- Keeps a damper's eye, or a small roller, in the middle of a pin between two arm plates. One sits on each side of it.
- Pin: 11.95 mm diameter. The plates' inner faces are 67.5 mm apart.
- Damper eye: steel, 18 mm wide, 22 mm outside. It swings on the pin as the arm moves.
- Roller: its fixed inner sleeve is 18 mm long and 19 mm outside. The roller turning round that sleeve is 16 mm wide.
- Total side play wanted: about 0.5 mm.
- The damper's spring seat passes 15 mm from the pin's axis.
- Load: a few newtons sideways; the pin carries the rest.
- Mud, water and crop spray; nobody greases it.
- 1,920 a year.

The spacer only has to hold a gap and let a steel eye rub against its end. Acetal does that without grease and doesn't rust onto the pin, so I turn it from acetal rod.

The length follows from the gap: (67.5 − 18 − 0.5) / 2 = 24.5 mm. The bore is 12.2 mm, a loose fit that slides over the pin by hand even when dirty.

The outside is 18 mm. That leaves a wall of 2.9 mm, stays within the roller's 19 mm fixed sleeve so that it can't drag on the turning part, and passes the spring seat with 6 mm to spare. Both ends are alike, with the outer edges broken by 0.3 mm, so it can't go on the wrong way round.

CAD program (CadQuery, mm):

```python
"""Lower spacer."""

import cadquery as cq

ARM_GAP = 67.5
PIN_D = 12
EYE_W = 18

outside, inside, length = 18, PIN_D + 0.2, (ARM_GAP - EYE_W - 0.5) / 2  # outside, bore, length

result = (
    cq.Workplane("XY")
    .circle(outside / 2)
    .extrude(length)
    .faces("<Z or >Z")
    .edges()
    .chamfer(0.3)
    .cut(cq.Workplane("XY").circle(inside / 2).extrude(length))
)
```
